Each castor of our delivery robot hangs on a swinging arm built from two like side plates, 38.5 mm apart. You design the plate: 1,600 a year, eight per robot.

From the hinge centre, forward and up:

- Hinge pin 12 mm, at 0, 0. Strut pin 12 mm, at 220, 26.
- Castor seat: 8 mm plate, rear edge at 252.5, top at 61, running 85 forward.
- Buffer seat: 38.5 mm long, 6 mm thick, centred at 180, top at 16.4.
- Spacer tubes, 16 mm, at 47, −10 and 107, −17; closed by the plates.
- Castor: top plate 3 mm thick, bolted under the seat and flush with its rear edge; swivel axis at 295; wheel 100 × 38 mm, trailing 30 mm, turning fully round. The floor is at −72.
- Frame lugs overhead: from 117 to 143, undersides at 15. The arm swings up towards them.

The castor pushes up with 340 N, at most 325 forward; the buffer pushes down with 610 N. Floors may be wet.

The plate has to pass under the frame lugs, climb behind the swivelling wheel and still reach the castor seat. Only a free profile does that, so it is laser-cut from 4 mm S355.

Under the lugs the top edge dips to 4 mm below the hinge centre, 19 mm clear of them at rest. The plate is only 26 mm deep there, so I check the dip's front end, 147 mm from the hinge: (610 − 340) N × 147 mm = 40 N m on two plates, about 44 MPa.

Ahead of the dip it rises round the wheel's sweep and butts against the seat's rear edge. A tapering finger lies 48 mm along the top of the seat, which gives the weld the length to resist the castor's moment. From the seat's underside down, the front edge is set back 1 mm. Straight down, it would touch the castor's top plate, with no gap for tolerance. The long outline's corners have 12 mm radii. A 5 mm hole over each spacer vents it during welding. Left open, these holes would let in water that can't drain, and on wet floors the tubes would rust from inside; each is sealed with silicone once the arm is painted and dry.

The model, in FreeCAD:

```python
"""Arm cheek. It runs out from its hinge, and rises round the swivelling wheel to the castor's seat.

Places are y and z: y runs backward, z up from the floor, and the hinge's centre is at -85, 72.
"""

import FreeCAD as App
import Part
from FreeCAD import Vector

VENT = 5  # sealed with silicone after painting
FRONT_CASTOR_Y = -380
CASTOR_H = 125
CASTOR_PLATE = (100, 85, 3)
PLATE_GAP = 1  # from the castor's top plate to the edge behind it
ARM_HALF = 16
PIN_D = 12
HINGE = (-85, 72)
STRUT_EYE = (-305, 98)
CHEEK_T = 4
EYE_R = 13
CHEEK_BACK, CHEEK_BELLY = [(-198, 68), (-232, 68), (-246, 94), (-280, 94)], [(-286, 66), (-262, 42), (-170, 42)]  # it dips under the frame lugs
CHEEK_THROAT, CHEEK_FINGER = 106, (48, 4, 10)  # the finger lies on the castor's seat: length, height at tip and root
CASTOR_SEAT_T = 8
CASTOR_SEAT_TOP = CASTOR_H + CASTOR_SEAT_T
SPACERS = [(-192, 55), (-132, 62)]

(y, z), edge, (finger, tip, root) = HINGE, FRONT_CASTOR_Y + CASTOR_PLATE[1] / 2, CHEEK_FINGER
outline = [(y + ARM_HALF, z - EYE_R), (y + ARM_HALF, z + ARM_HALF), *CHEEK_BACK, (edge + root, CASTOR_SEAT_TOP + root), (edge - finger, CASTOR_SEAT_TOP + tip),
           (edge - finger, CASTOR_SEAT_TOP), (edge, CASTOR_SEAT_TOP), (edge, CASTOR_H), (edge + PLATE_GAP, CASTOR_H), (edge + PLATE_GAP, CHEEK_THROAT), *CHEEK_BELLY]
points = [Vector(-CHEEK_T / 2, py, pz) for py, pz in outline]
cheek_plate = Part.Face(Part.makePolygon(points + points[:1])).extrude(Vector(CHEEK_T, 0, 0))

corners = [e for e in cheek_plate.Edges
           if e.BoundBox.XLength > CHEEK_T / 2 and e.CenterOfMass.y > edge + PLATE_GAP + 1]
cheek_plate = cheek_plate.makeFillet(12, corners)

holes = [(place, PIN_D / 2) for place in (HINGE, STRUT_EYE)] + [(place, VENT / 2) for place in SPACERS]
for (hy, hz), radius in holes:
    cheek_plate = cheek_plate.cut(Part.makeCylinder(radius, CHEEK_T + 2, Vector(-CHEEK_T / 2 - 1, hy, hz), Vector(1, 0, 0)))

result = cheek_plate
Part.show(result)
```
